- Structural sole of a 92 kg walking robot: it spreads the load from ankle to floor.
- Datum: ankle centre, 65 above the floor.
- Ankle clevis: base 50 below the ankle, 38 wide, from 30 ahead to 59 behind. M5 threads at ±12, 12 ahead and 42 behind, for screws 12 long.
- Rubber sole: 5 thick, glued underneath, so nothing may stand out there.
- Instep cover on top: 2.9 mm tapping screws from below, one on the middle line 120 ahead, two at ±15, 55 ahead.
- The feet stand 196 apart, centre to centre.
- Ankle torque: 170 N m at most.
- Flat indoor floors. 100 needed a year.

How long the toe should be follows from the ankle. The robot's 900 N on the toe's edge may ask no more than 170 N m, so anything past 189 mm ahead cannot be used. I stop at 175, with the heel at 75. The width of 88 leaves 108 between the feet.

Clevis and sole leave 10 mm of height. I mill it from 7075-T6 plate and pocket the forefoot from above to a 3 mm floor, with a solid bar between the pockets for the front cover screw.

The weakest section is the rear edge of the larger pocket. The ankle can press the toe with 170 / 0.175 = 970 N, 109 mm ahead of it, and the section modulus there is about 374 mm³: 283 MPa, against a yield near 500.

All screw heads are sunk from below, so the underside stays flat for the glued sole.

The model, in FreeCAD:

```python
"""Foot plate."""

import math
import FreeCAD as App
import Part
from FreeCAD import Vector

ANKLE_Z = 65
CLEARANCE = {2: 2.4, 2.5: 2.9, 3: 3.4, 4: 4.5, 5: 5.5, 6: 6.6, 8: 9}
COUNTERBORE = {2: 4.2, 2.5: 4.9, 3: 6, 4: 7.6, 5: 9.2, 6: 10.8}
TAPPING = {2.2: (4.2, 1.8), 2.9: (5.5, 2.4)}
PZ = Vector(0, 0, 1)
SOLE_T = 5
FOOT_T = 10
FOOT_TOP = SOLE_T + FOOT_T - ANKLE_Z
FOOT_EDGE = [(25, -175, 4), (44, -128, 10), (44, -60, 10), (35, 75, 16)]
# m, seats, grip, sunk
CLEVIS_BOLTS = (5, [Vector(x, y, FOOT_TOP - 4.5) for x in (-12, 12) for y in (-12, 42)], 4.5, FOOT_T - 4.5)
INSTEP_BOLTS = (2.9, [Vector(0, -120, FOOT_TOP - 3), Vector(-15, -55, FOOT_TOP - 3), Vector(15, -55, FOOT_TOP - 3)], 3, FOOT_T - 3)


def contour(corners, z):
    """A closed wire at height z through corners (u, v, radius)."""
    points, turns = [Vector(c[0], c[1], z) for c in corners], []
    for k, (corner, p) in enumerate(zip(corners, points)):
        a = (points[k - 1] - p).normalize()
        b = (points[(k + 1) % len(points)] - p).normalize()
        r, half = corner[2], a.getAngle(b) / 2
        middle = (a + b).normalize()
        turns.append((p + a * (r / math.tan(half)), p + middle * (r / math.sin(half) - r), p + b * (r / math.tan(half))))
    edges = []
    for turn, following in zip(turns, turns[1:] + turns[:1]):
        edges.append(Part.Arc(*turn).toShape())
        edges.append(Part.LineSegment(turn[-1], following[0]).toShape())
    return Part.Wire(edges)


def both_sides(*corners):
    """The corners of one half, and their mirror image in u."""
    return [*corners, *[(-c[0], *c[1:]) for c in corners[::-1]]]


def pad(corners, a, b):
    """Extrudes an outline from z = a to z = b."""
    return Part.Face(contour(corners, a)).extrude(PZ * (b - a))


def clear(m, seats, grip, sunk):
    """Clearance holes and counterbores in the piece that the screws clamp."""
    d = TAPPING[m][0] + 0.6 if m in TAPPING else COUNTERBORE[m]
    holes = [Part.makeCylinder(d / 2, sunk, p - PZ * sunk) for p in seats]
    holes += [Part.makeCylinder(CLEARANCE.get(m, m + 0.4) / 2, grip, p) for p in seats]
    return holes


plate = pad(both_sides(*FOOT_EDGE), FOOT_TOP - FOOT_T, FOOT_TOP)
pockets = [pad(both_sides((19, -167, 6.5), (33, -131, 6.5)), FOOT_TOP - 7, FOOT_TOP),
           pad(both_sides((36, -110, 6.5), (36, -66, 6.5)), FOOT_TOP - 7, FOOT_TOP)]
plate = plate.cut(pockets)
plate = plate.cut(clear(*CLEVIS_BOLTS))
plate = plate.cut(clear(*INSTEP_BOLTS))

result = plate
Part.show(result)
```
